The back of a speedometer carries lamps and wiring that need a cover. It is clamped to the motorcycle, while the instrument floats in front of it on rubber. The datum is the bracket's front face and the gauge's axis; x runs along the bracket and y up the dial.

- Bracket: 28 mm wide. Two M6 studs at x = ±19 mm clamp the cover between it and an inner steel strap, which lies flat out to x = ±26 mm.
- Cable boss: 14 mm in diameter, on the axis. It moves with the instrument and must not touch.
- Front edge: a rubber ring with a plug 112.2 mm in diameter and 3 mm deep. Its shoulder is 24.8 mm from the datum and 115 mm across. The cover should press into it.
- Rubber lead outlet: an 11 mm hole at x = 22, y = 23 mm.
- Rivet heads of 12 mm diameter at x = ±37 mm, 2.3 mm from the datum.
- The dial leans toward the rider, so −y is lowest. Spray gets in and must run out.
- It is in plain view and meets road salt.

20,000 a year.

A round bowl in plain view, at this volume, suits deep drawing. Mild steel of 0.8 mm draws well, stands the clamping of the studs and takes bright chrome against salt.

It is 113 mm in outside diameter and 25.2 mm high. The inside is 111.4 mm, so it squeezes the rubber plug by 0.4 mm all round, and the rim presses 0.4 mm into the shoulder. That holds the ring without fasteners.

The corner has a 14 mm outside radius, which is easy on the draw. The floor stays flat to 42.5 mm radius, so the strap lies flat and the rivet heads clear it by 1.5 mm.

All holes are pierced after drawing, so they stay round and in place. The middle one is 22 mm, which leaves the boss 4 mm all round to move. The studs get 6.6 mm holes. A 4 mm drain sits in the corner at y = −49 mm, pierced square to the curve by a punch tilted 30°. With the dial leaning 30° that is the lowest point inside, so the water runs out. A drain at y = −40 mm, as low as the flat floor allows, would leave it standing about 2 mm deep in the corner, and it is salt.

CAD program (CadQuery, mm):

```python
"""Rear cover. z runs along the gauge's axis toward the dial; the bracket's front face lies at z = 15.2."""

import cadquery as cq

SHEET = 0.8
TOP_Z = 87
CUSHION_Z = 40
CUSHION_GRIP = 0.4
COVER_R, COVER_Z, COVER_CORNER, COVER_HOLE = 56.5, 15.2, 14, 22
DRAIN_D, DRAIN_LEAN = 4, 30  # in the cover's corner, at the point that lies lowest when the dial leans so many degrees toward the rider
LEAD_AT = (22, 23)
GROMMET_HOLE = 11
STUD_X = 19
STUD_HOLE = 6.6

COVER_HOLES = [(GROMMET_HOLE, LEAD_AT), *[(STUD_HOLE, (x, 0)) for x in (STUD_X, -STUD_X)]]

body = (
    cq.Workplane("XZ")
    .moveTo(COVER_HOLE / 2, COVER_Z)
    .lineTo(COVER_R - COVER_CORNER, COVER_Z)
    .tangentArcPoint((COVER_R, COVER_Z + COVER_CORNER), relative=False)
    .lineTo(COVER_R, CUSHION_Z + CUSHION_GRIP)
    .lineTo(COVER_R - SHEET, CUSHION_Z + CUSHION_GRIP)
    .lineTo(COVER_R - SHEET, COVER_Z + COVER_CORNER)
    .tangentArcPoint((COVER_R - COVER_CORNER, COVER_Z + SHEET), relative=False)
    .lineTo(COVER_HOLE / 2, COVER_Z + SHEET)
    .close()
    .revolve(360, (0, 0, 0), (0, 1, 0))
)

for d, at in COVER_HOLES:
    body = body.cut(cq.Workplane("XY").center(*at).circle(d / 2).extrude(TOP_Z))

# The drain runs outward from the middle of the corner's curve, and so square to it
drain = cq.Workplane("XY").circle(DRAIN_D / 2).extrude(-2 * COVER_CORNER).rotate((0, 0, 0), (1, 0, 0), -DRAIN_LEAN)
body = body.cut(drain.translate((0, COVER_CORNER - COVER_R, COVER_Z + COVER_CORNER)))

result = body
```
